- Job: leads a servo's flat cable out of its plastic case and keeps tugs and bends off the solder joints.
- Datum: outer face of the case's end wall, at the cable's centre, in mm.
- Cable: three round cores side by side, Ø1.2 at 1.25 pitch.
- Wall: 1.2 thick, with a notch 5.8 wide and 3.2 high, split level between two case parts that close on the grommet.
- Inside the wall there is room 8.0 wide and 1.2 deep, up to the edge of the circuit board.
- Outside, it may rise 2.5 above the cable's centre and stand out 6, as the servo has to tilt into its mounting with the cable on.
- Surroundings: gear grease, dust, damp air; the cable is bent whenever the plug is handled.
- Needed: 50,000 a year.

The case closes on this part, so the squeeze does the holding. The neck is 6.0 x 3.6 mm for a notch of 5.8 x 3.2. Across the middle of the cable there is 3.6 − 1.2 = 2.4 mm of rubber, and 0.4 mm of squeeze presses it by a sixth onto the cores. NBR is chosen because it stands grease.

Flanges 0.9 mm thick on both sides of the wall stop it from being pulled in or out. The inner one is wider than the notch but no higher, so it drops in from below with the neck. The outer one is 4.0 mm high and so rises 2.0 mm above the cable's centre.

A tapered sleeve, 4 mm long, spreads the cable's bend beyond the wall; the grommet stands out 4.9 mm in all. The mould parts in the cable's plane, and a blade that draws out lengthways forms the slot.

CAD program (CadQuery, mm):

```python
"""Grommet."""

import cadquery as cq

WALL = 1.2
CORE_D, CORE_PITCH = 1.2, 1.25
NECK_W, NECK_H, FLANGE_W, FLANGE_H, FLANGE_T, SLEEVE_L = 6.0, 3.6, 7.6, 4.0, 0.9, 4.0
NOTCH_H = 3.2


def rounded_rect(width, height, radius):
    return cq.Sketch().rect(width, height).vertices().fillet(radius)


neck = cq.Workplane("YZ").placeSketch(rounded_rect(NECK_W, NECK_H, 0.5)).extrude(-WALL)
notch = (
    cq.Workplane("YZ", origin=(-WALL, 0, 0))
    .placeSketch(rounded_rect(FLANGE_W, NOTCH_H, 0.5))
    .extrude(-FLANGE_T)
)
flange = (
    cq.Workplane("YZ")
    .placeSketch(rounded_rect(FLANGE_W, FLANGE_H, 0.8))
    .extrude(FLANGE_T)
)
sleeve = (
    cq.Workplane("YZ", origin=(FLANGE_T, 0, 0))
    .placeSketch(rounded_rect(NECK_W + 0.4, NECK_H + 0.2, 1.2))
    .extrude(SLEEVE_L, taper=5)
)
core = (
    cq.Workplane("YZ")
    .slot2D(2 * CORE_PITCH + CORE_D, CORE_D)
    .extrude(2 * SLEEVE_L, both=True)
)

result = neck.union(notch).union(flange).union(sleeve).cut(core)
```
